Where a starter's rope leaves its plastic housing, it would saw through the edge. A renewable bush has to protect that place.

Measured from the wall's inner face, along the hole:
- The hole is 8.0 mm wide and 5.2 mm long. Inside there is room for 6 mm of radius and, once the rope's reel is in, 5 mm of length. The bush is fitted before the reel.
- The rope is 2.5 mm thick. It arrives up to 15° off the hole's axis and leaves up to 30° off, under 150 N.
- The rope's drag on the way out must not loosen the bush.
- At rest, a handle's foot sits against the wall's outer face. Its opening narrows from 11.4 to 9 mm over the first 1.2 mm and stays about 9 mm wide for 5 mm more. The bush should centre it.
- Dust, damp and oil; 100,000 a year.

The rope slides here under load, so the bush is acetal, which runs with low friction and moulds to a smooth surface.

It goes in from inside. Its 10 mm flange bears on the inner face, and the outgoing rope pulls it tighter. The shank is 8.09 mm thick, a light press in the 8.0 mm hole, and a bead 0.1 mm high sits just past the outer face. The bush can still be driven out.

The bore is 3.4 mm at its waist. The inner mouth is rounded to 2.4 mm. The outer one has a 3 mm radius and turns through 55°, so a rope at 30° still lies on a curve. The nose stands 2.6 mm out and tapers to 7 mm at its tip, which leads the handle's foot on.

Two core pins meet at the waist, and two slides form the shank under the bead. It remains a wearing part.

The part in FreeCAD (millimetres):

```python
"""Rope guide. A bush along z with a rounded mouth at each end. It is pressed in until its flange bears on z = 0 and its bead is past the seat.
Its coned nose centres the handle's foot."""

import math
import FreeCAD as App
import Part
from FreeCAD import Vector

DRAFT = 0.6
ROOT_R = 0.5
GUARD_Z = 32.4
OUTLET_Z = 16
POCKET_Y = 31.5
SEAT_Y = 36.5
GUIDE_FLANGE_D, GUIDE_FLANGE_L, GUIDE_SEAM = 10, 3.4, 2.2
GUIDE_D, GUIDE_TIGHT, GUIDE_BORE = 8, 0.09, 3.4
GUIDE_NOSE_D, GUIDE_NOSE_L, NOSE_CONE, GUIDE_BEAD = 7, 2.6, 1.2, 0.1
INLET_R, BELL_R, BELL_ANGLE = 2.4, 3, 55  # the rounded mouths that the rope runs over
GUIDE_Y = POCKET_Y - (GUARD_Z - OUTLET_Z + GUIDE_FLANGE_D / 2) * math.tan(math.radians(DRAFT))
GUIDE_SHANK_L = SEAT_Y - GUIDE_Y
GUIDE_L = GUIDE_SHANK_L + GUIDE_NOSE_L
GUIDE_WAIST_Z = GUIDE_L - BELL_R * math.sin(math.radians(BELL_ANGLE))


def lean(height):
    """What a drafted wall gains over this height."""
    return height * math.tan(math.radians(DRAFT))


def bell(angle):
    """The point of the bell mouth at this angle from the waist."""
    a = math.radians(angle)
    return Vector(bore + BELL_R * (1 - math.cos(a)), 0, GUIDE_WAIST_Z + BELL_R * math.sin(a))


def end_rims(shape):
    """The round edges of the flange's end face, smallest first."""
    rims = [e for e in shape.Edges if e.BoundBox.ZMax < -GUIDE_FLANGE_L + 0.01]
    return sorted(rims, key=lambda e: e.Curve.Radius)


r, flange, bore = (GUIDE_D + GUIDE_TIGHT) / 2, GUIDE_FLANGE_D / 2, GUIDE_BORE / 2
outline = Part.makePolygon([
    bell(0),
    Vector(bore + lean(GUIDE_WAIST_Z + GUIDE_FLANGE_L), 0, -GUIDE_FLANGE_L),
    Vector(flange - 0.25, 0, -GUIDE_FLANGE_L),
    Vector(flange - 0.2, 0, -GUIDE_SEAM),
    Vector(flange - 0.05, 0, -GUIDE_SEAM),
    Vector(flange, 0, 0),
    Vector(r, 0, 0),
    Vector(r, 0, GUIDE_SHANK_L),
    Vector(r + GUIDE_BEAD, 0, GUIDE_SHANK_L + GUIDE_BEAD),
    Vector(r, 0, GUIDE_L - NOSE_CONE),
    Vector(GUIDE_NOSE_D / 2, 0, GUIDE_L),
    bell(BELL_ANGLE),
])
mouth = Part.Arc(bell(BELL_ANGLE), bell(BELL_ANGLE / 2), bell(0)).toShape()
profile = Part.Face(Part.Wire(outline.Edges + [mouth]))
guide = profile.revolve(Vector(0, 0, 0), Vector(0, 0, 1), 360)
guide = guide.makeFillet(INLET_R, [end_rims(guide)[0]])
guide = guide.makeFillet(ROOT_R, [end_rims(guide)[-1]])

result = guide
Part.show(result)
```
